The forearm links a robot's elbow housing to its roll reducer, with three nested drive shafts (Ø66 outside) running through it. Datum: the shaft axis at the elbow joint; x forward, y left, z up.

- Elbow joint, x = 0: a face 312 wide and 356 high, centred at z = 45, which shuts the elbow housing's oil room. Ten M12 at (y, z) = (±142.5, 0 and 90), (±122, -92 and 182), (±58, 207); Ø10 pins at (138, 137) and (-138, -47).
- A steel bearing cup, Ø95 x 13, with six M6 on Ø110, and an 80 mm shaft seal behind it.
- Roll reducer, x = 635: pilot Ø210, twelve M10 on Ø244. Its grease must stay in front, behind a second 80 mm seal.
- A side panel on M10 screws at y = -170: (x, z) = (125, 45) and (315, 59).
- The roll axis's mastering gauge: a reamed hole, Ø6 x 8, in the top of the nose at x = 624, y = 0.

Peak bending is 11 kN m at the joint and 6.5 kN m at x = 515; peak twist 3.4 kN m. Keep it light. 400 a year.

A large rectangular joint has to become a round reducer flange over 635 mm, with shafts inside. That shape is a hollow casting. A356 aluminium in the T6 state keeps the elbow's load down, and sand moulds suit 400 a year.

The body flows from the wide joint into a tube about 195 mm across with 11 mm walls, then flares to a Ø276 nose. At the slim part its section modulus is 277 cm³, so 6.5 kN m gives 23 MPa, low enough for a cast alloy under repeated load.

Both flanges are bolted from behind, so the rear faces are spot-faced. That leaves 20 mm under the M12 heads and 22 mm under the M10. A 16 mm bulkhead near the nose holds the second seal and shuts in the reducer's grease; a filling port and a drain lie ahead of it, on opposite sides of the nose. Two posts carry the panel. A third boss below them would carry nothing and add about 0.1 kg, so there is none. Seats, faces and holes are machined; the rest stays as cast.

The model, in CadQuery:

```python
"""Forearm. The origin lies on the elbow's axis; the brief's datum is at x = 185, z = 225."""

import math
import cadquery as cq


def circle(pcd, count, start=None, centre=(0, 0)):
    """A bolt circle; its first hole lies half a step from the first axis unless a start angle is given."""
    turns = [math.radians((180 / count if start is None else start) + 360 * k / count) for k in range(count)]
    return [(centre[0] + pcd / 2 * math.cos(t), centre[1] + pcd / 2 * math.sin(t)) for t in turns]


def corners(u, v, centre=(0, 0)):
    return [(centre[0] + a * u, centre[1] + b * v) for a, b in ((1, 1), (-1, 1), (-1, -1), (1, -1))]


PITCH = {6: 1, 10: 1.5}
CLEAR = {10: 11, 12: 13.5}
DRAFT = 1.5
END_DRAFT = 1.1
SLIP = 0.04
POINT = 140
PORT_D = 10
PORT_PITCH = 1
PORT_DEPTH = 20
GAUGE_D, GAUGE_DEPTH = 6, 8  # at an axis's zero, the two pins of the mastering gauge enter one reamed hole in each of its links

FORE_Z = 225
R4_PILOT, R4_CASE_PCD, R4_CASE_N = 210, 244, 12
PILOT_L = 12
BEARINGS = {"6912": (60, 85, 13)}
JOINT_X = 185
NOSE_X = 820
SHAFTS = (0, FORE_Z)
CASE_MID, CASE_HALF = 270, (156, 178)
CASE_ROW = (CASE_MID - CASE_HALF[1], CASE_MID + CASE_HALF[1], -CASE_HALF[0], CASE_HALF[0], 4.5, 0)
FORE_ROWS = [(x, a, b, -w, w, n, 0) for x, a, b, w, n in (
    (200, 122, 418, 124, 4), (260, 104, 392, 121, 3.3), (350, 96, 358, 116, 2.7), (480, 104, 336, 108, 2.3), (600, 117, 326, 101, 2.1), (700, 126, 322, 97, 2),
    (760, 123, 327, 102, 2), (806, 117, 333, 108, 2))]
FORE_WALL, FORE_FLANGE, NOSE_R = 11, 24, 138
JOINT_SCREWS = corners(142.5, 45, (0, CASE_MID)) + corners(122, 137, (0, CASE_MID)) + corners(58, 162, (0, CASE_MID))[:2]
JOINT_DOWELS = [(s * 138, CASE_MID + s * 92) for s in (1, -1)]
PANEL_Y = -178
PANEL_T = 8
PANEL_POSTS = [(310, 270), (500, 284)]
BULKHEAD = (752, 768)  # the bulkhead shuts the roll reducer's grease room
POST_Y = PANEL_Y + PANEL_T
SEAL4 = (65, 80, 8)
NOSE_SEAL = (60, 80, 8)
BACK_CUTTER = 78
CUP_D = 95
CUP_SEAT = BEARINGS["6912"][2] + 0.1
CUP_SCREWS = circle(110, 6, centre=SHAFTS)
SEAL4_X = JOINT_X + CUP_SEAT + SEAL4[2] + 2
PORT_Y, PORT_AT = 112, (783, FORE_Z)
JOINT_SEATS = corners(168.5, 45, (0, CASE_MID)) + corners(142, 154, (0, CASE_MID)) + corners(58, 188, (0, CASE_MID))[:2]
WAYS = {"+X": ((0, 1, 0), (1, 0, 0)), "-X": ((0, 1, 0), (-1, 0, 0)), "+Y": ((1, 0, 0), (0, 1, 0)), "-Y": ((1, 0, 0), (0, -1, 0)), "+Z": ((1, 0, 0), (0, 0, 1))}
ONWARD = cq.Location(cq.Plane((0, 0, 0), (1, 0, 0), (0, -1, 0)))


def on(way, level=0, at=(0, 0)):
    """The plane that looks along way, at that level and place."""
    k = "XYZ".index(way[1])
    return cq.Location(cq.Plane((*at[:k], level, *at[k:]), *WAYS[way]))


def turned(profile, way, level, places):
    """A half section (radius, height) revolved about way, at each of the places."""
    body = cq.Workplane("XZ").polyline(profile).close().revolve(360, (0, 0, 0), (0, 1, 0)).val()
    return cq.Workplane().newObject([body.moved(on(way, level, at)) for at in places])


def peg(way, places, d, start, end, lean=0):
    """Round bosses from start to end along way; lean is their draft."""
    tip = d / 2 - abs(end - start) * math.tan(math.radians(lean))
    return turned([(0, start), (d / 2, start), (tip, end), (0, end)], way, 0, places)


def bored(d, deep, lead_in=1):
    return [(0, 0), (d / 2 + lead_in / 2, 0), (d / 2, -lead_in / 2), (d / 2, -deep), (0, -deep)]


def drilled(d, deep):
    return [(0, 0.5), (d / 2, 0.5), (d / 2, -deep), (0, -deep - d / 2 / math.tan(math.radians(POINT / 2)))]


def tapped(d, pitch, thread, deep):
    """A thread at its full diameter, then the core drill's hole."""
    core = (d - pitch) / 2
    return [(0, 0.5), (d / 2, 0.5), (d / 2, -thread), (core, -thread), (core, -deep), (0, -deep - core / math.tan(math.radians(POINT / 2)))]


def between(start, end):
    """The room between two faces across X, which lean together to both sides of the parting."""
    less = min(300, 0.45 * (end - start) / math.tan(math.radians(END_DRAFT)))
    lean = less * math.tan(math.radians(END_DRAFT))
    points = [(start, 0), (start + lean, -less), (end - lean, -less), (end, 0), (end - lean, less), (start + lean, less)]
    return cq.Workplane("XY").polyline(points).close().extrude(700, both=True)


def section(x, y0, y1, z0, z1, n, mid, slope):
    """The outline across X at x: y0 to y1 wide at height mid, z0 to z1 high; n is its fullness, slope its draft."""
    y, half, edges = (y0 + y1) / 2, (y1 - y0) / 2, []
    for high in (z1 - mid, z0 - mid):
        lean = min(slope * abs(high), 0.6 * half)
        turns = [k * math.pi / 400 for k in range(401)]
        rise = [abs(math.sin(t)) ** (2 / n) if 0 < k < 400 else 0 for k, t in enumerate(turns)]
        fine = [cq.Vector(x, y + (half - lean * r) * math.copysign(abs(math.cos(t)) ** (2 / n), math.cos(t)), mid + high * r) for t, r in zip(turns, rise)]
        run = [0]
        for a, b in zip(fine, fine[1:]):
            run.append(run[-1] + (b - a).Length)
        points = [fine[0]]
        for k in range(1, 12):
            s = run[-1] * k / 12
            i = sum(r <= s for r in run) - 1
            points.append(fine[i] + (fine[i + 1] - fine[i]) * ((s - run[i]) / (run[i + 1] - run[i])))
        points.append(fine[-1])
        ways = [cq.Vector(0, -lean, way * high).normalized() * (run[-1] / 12) for way in (1, -1)]
        edges.append(cq.Edge.makeSpline(points, tangents=ways, parameters=list(range(13)), scale=False))
    return cq.Wire.assembleEdges(edges)


def even(rows, count):
    """Rows at even steps, on curves that pass through the given ones and never overshoot them."""
    steps = [math.hypot(b[0] - a[0], max(abs(v - u) for u, v in zip(a[1:5], b[1:5]))) for a, b in zip(rows, rows[1:])]
    rates = [[(v - u) / h for u, v in zip(a, b)] for a, b, h in zip(rows, rows[1:], steps)]
    slopes = [rates[0], *([2 * p * q / (p + q) if p * q > 0 else 0 for p, q in zip(a, b)] for a, b in zip(rates, rates[1:])), rates[-1]]
    out = []
    for i in range(count):
        s, k = i * sum(steps) / (count - 1), 0
        while k < len(steps) - 1 and s > steps[k]:
            s, k = s - steps[k], k + 1
        t, h = s / steps[k], steps[k]
        out.append([(1 + 2 * t) * (1 - t) ** 2 * a + t * (1 - t) ** 2 * h * p + t * t * (3 - 2 * t) * b + t * t * (t - 1) * h * q
                    for a, b, p, q in zip(rows[k], rows[k + 1], slopes[k], slopes[k + 1])])
    return out


def flowing(rows, wall=0, count=24):
    """A smooth solid along X through rows (x, y0, y1, z0, z1, n, mid); with wall, the room inside it."""
    rows = even([(r[0], r[1] + wall, r[2] - wall, r[3] + wall, r[4] - wall, *r[5:]) for r in rows], count)
    near = [(rows[max(k - 1, 0)], rows[min(k + 1, len(rows) - 1)]) for k in range(len(rows))]
    steep = [min(math.hypot(1, max(abs(b[1] - a[1]), abs(b[2] - a[2])) / (b[0] - a[0])), 4) for a, b in near]
    wires = [section(*r, math.tan(math.radians(DRAFT)) * s).moved(ONWARD) for r, s in zip(rows, steep)]
    return cq.Workplane(obj=cq.Solid.makeLoft(wires))


def forearm_skin():
    joint_flange = flowing([(x, *CASE_ROW) for x in (JOINT_X - 10, JOINT_X + 40)], count=2).intersect(
        between(JOINT_X - 6, JOINT_X + FORE_FLANGE + 2))
    nose_flange = peg("+X", [SHAFTS], 2 * NOSE_R, NOSE_X - 40, NOSE_X + 10).intersect(between(NOSE_X - FORE_FLANGE - 4, NOSE_X + 6))
    # the inside corner between the joint flange and the arm
    flange_corner = cq.selectors.BoxSelector((JOINT_X + 20, -140, 100), (JOINT_X + 30, 140, 440), boundingbox=True)
    # the feet of the panel posts
    post_feet = cq.selectors.BoxSelector((280, POST_Y + 5, 200), (540, -50, 330), boundingbox=True)
    return (
        flowing(FORE_ROWS)
        .union(joint_flange)
        .edges(flange_corner).fillet(6)
        .union(nose_flange)
        .union(peg("-Y", PANEL_POSTS, 44, 60, -POST_Y, 3))
        .edges(post_feet).fillet(12)
        .union(peg("+Y", [PORT_AT], 28, PORT_Y - PORT_DEPTH, PORT_Y, 3))
        .union(peg("-Y", [PORT_AT], 28, PORT_Y - PORT_DEPTH, PORT_Y, 3))
    )


def forearm_room():
    rows = [(JOINT_X + 28, 118, 413, -123, 123, 3.8, 0), *FORE_ROWS[1:-1], (NOSE_X - 22, *FORE_ROWS[-1][1:])]
    return (
        flowing(rows, FORE_WALL)
        .cut(peg("+X", [SHAFTS], 2 * NOSE_R, *BULKHEAD))
        .union(peg("+X", [SHAFTS], 70, JOINT_X - 70, NOSE_X))
        .union(peg("+X", [SHAFTS], 186, NOSE_X - 30, NOSE_X + 70))
    )


forearm = forearm_skin().cut(forearm_room())

# joint face and nose face
forearm = forearm.cut(
    cq.Workplane("YZ", origin=(JOINT_X, 0, CASE_MID)).rect(2 * CASE_HALF[0] + 8, 2 * CASE_HALF[1] + 8).extrude(-7)
).cut(peg("+X", [SHAFTS], 2 * NOSE_R + 10, NOSE_X, NOSE_X + 7))

# cup seat, seal seats and reducer pilot
forearm = (
    forearm
    .cut(turned(bored(CUP_D + SLIP, CUP_SEAT), "-X", JOINT_X, [SHAFTS]))
    .cut(turned(bored(SEAL4[1], SEAL4_X - JOINT_X - CUP_SEAT), "-X", JOINT_X + CUP_SEAT, [SHAFTS]))
    .cut(turned(bored(R4_PILOT + SLIP, PILOT_L + 2), "+X", NOSE_X, [SHAFTS]))
    .cut(turned(bored(NOSE_SEAL[1], NOSE_SEAL[2] + 1), "+X", BULKHEAD[1], [SHAFTS]))
)

# joint: cup screws, holes, dowels and the screws' seats
forearm = (
    forearm
    .cut(turned(tapped(6, PITCH[6], 16, 16 + 2.5 * PITCH[6]), "-X", JOINT_X, CUP_SCREWS))
    .cut(turned(drilled(CLEAR[12], FORE_FLANGE + 4), "-X", JOINT_X, JOINT_SCREWS))
    .cut(turned(drilled(10, 15 + 1), "-X", JOINT_X, JOINT_DOWELS))
    .cut(peg("+X", JOINT_SEATS, BACK_CUTTER, JOINT_X + FORE_FLANGE - 4, JOINT_X + FORE_FLANGE + 5))
)

# nose: reducer holes and their seats
forearm = (
    forearm
    .cut(turned(drilled(CLEAR[10], FORE_FLANGE + 4), "+X", NOSE_X, circle(R4_CASE_PCD, R4_CASE_N, centre=SHAFTS)))
    .cut(peg("+X", circle(R4_CASE_PCD + 54, R4_CASE_N, centre=SHAFTS), BACK_CUTTER, NOSE_X - FORE_FLANGE - 7, NOSE_X - FORE_FLANGE + 2))
)

# panel screws, gauge hole, grease filler and drain
port = tapped(PORT_D, PORT_PITCH, PORT_DEPTH + 2 * PORT_PITCH, PORT_DEPTH + 2.5 * PORT_PITCH)
result = (
    forearm
    .cut(turned(tapped(10, PITCH[10], 25, 25 + 2.5 * PITCH[10]), "-Y", POST_Y, PANEL_POSTS))
    .cut(turned(drilled(GAUGE_D, GAUGE_DEPTH + 1), "+Z", FORE_Z + NOSE_R, [(NOSE_X - 11, 0)]))
    .cut(turned(port, "+Y", PORT_Y, [PORT_AT]))
    .cut(turned(port, "-Y", -PORT_Y, [PORT_AT]))
)
```
